Job: pass the drive motor's torque to a track wheel of a pool cleaner. It works in open pool water without grease, at about 180 rpm, with 0.71 N m at peak.

Take z = 0 at the inner end of the shaft's flat, pointing outward. The stainless shaft is 7.95 mm in diameter, its flat 3 mm from the axis, and it ends at z 11.3. A circlip groove runs from z 8.65 to 9.55; the fitted circlip's ears reach a radius of 7 mm.

The wheel is acetal, with 68 internal teeth of module 2, 20°, profile shift 0.35, and backlash already taken off. Its axis is 56 mm from the shaft's. Its teeth run from z -0.5 to a web at 12.5.

Quantity: 120,000 a year.

A centre distance of 56 mm with 68 teeth of module 2 leaves 12 teeth for the pinion. Unshifted, so few would be undercut; the ring's shift of 0.35 brings the limit down to about 11.

Glass-filled PBT is stiff in water and runs on acetal as an unlike pair. The tooth load is 0.71 N m / 12 mm = 59 N, or about 9 MPa over the 11.5 mm width with a form factor of 0.3. That width stops 1 mm short of the web.

A D-shaped bore fits the flat. The 8.5 mm long hub sees some 37 MPa at the flat's edge, which the glass-filled grade bears. The hub stops just before the groove. An annular recess round it gives the circlip room and keeps the walls between 2 and 3 mm, so the moulded teeth stay true.

CAD program (CadQuery, mm):

```python
"""Pinion."""

from math import acos, cos, degrees, pi, radians, sin, tan
import cadquery as cq

DRAFT = 0.7
MODULE = 2
PINION_TEETH = 12
SHIFT = 0.35
GEAR_W = 11.5
PINION_HUB = 8.5
SEAL_TRACK = 7.95
SHAFT_D = 8
SHAFT_FLAT = 7


def slope(angle):
    return tan(radians(angle))


def polar(r, angle):
    return r * cos(radians(angle)), r * sin(radians(angle))


def gear(teeth, root, tip, lean, z):
    """An involute outline of 20 degrees at height z, with a tooth on +x. root and tip: in modules from the shifted pitch circle. It is grown all round by lean."""
    pitch = MODULE * teeth / 2
    base = pitch * cos(radians(20))
    root, tip = (pitch + MODULE * (SHIFT + h) + lean for h in (root, tip))

    def involute(r):
        a = acos(min(base / r, 1))
        return tan(a) - a

    def half(r):
        return degrees((pi / 2 + 2 * SHIFT * slope(20)) / teeth + lean / base + involute(pitch) - involute(r))

    start = max(base, root)
    middle = start + (tip - start) * 0.4
    wire = cq.Workplane("XY", origin=(0, 0, z)).moveTo(*polar(root, half(start) - 360 / teeth))
    for k in range(teeth):
        a = 360 * k / teeth
        wire = wire.lineTo(*polar(root, a - half(start)))
        if root < start:
            wire = wire.lineTo(*polar(start, a - half(start)))
        wire = (
            wire.threePointArc(polar(middle, a - half(middle)), polar(tip, a - half(tip)))
            .lineTo(*polar(tip, a + half(tip)))
            .threePointArc(polar(middle, a + half(middle)), polar(start, a + half(start)))
        )
        if root < start:
            wire = wire.lineTo(*polar(root, a + half(start)))
    return wire.close().val()


def spur(teeth, z0, z1):
    """The drafted teeth of a pinion; the backlash comes off the wheel's ring."""
    levels = [gear(teeth, -1.25, 1, (z0 - z) * slope(DRAFT), z) for z in (z0, z1)]
    return cq.Workplane(obj=cq.Solid.makeLoft(levels, True))


def flatted(d, flat, h, draft):
    """A shaft or its bore, with a flat toward +x."""
    x = flat - SHAFT_D / 2
    keep = (
        cq.Workplane("XZ")
        .polyline([(-d, 0), (x, 0), (x - h * slope(draft), h), (-d, h)])
        .close()
        .extrude(d, both=True)
    )
    return cq.Workplane(obj=cq.Solid.makeCone(d / 2, d / 2 - h * slope(draft), h)).intersect(keep)


# cored out, with room for the circlip
core = (
    cq.Workplane("XZ")
    .polyline([(0, GEAR_W), (7.6, GEAR_W), (7.45, 3), (6.15, 3), (6.05, PINION_HUB), (0, PINION_HUB)])
    .close()
    .revolve(360, (0, 0), (0, 1))
)

result = (
    spur(PINION_TEETH, 0, GEAR_W)
    .cut(flatted(SEAL_TRACK + 0.28, SHAFT_FLAT + 0.14, GEAR_W, 0.55))
    .cut(core)
)
```
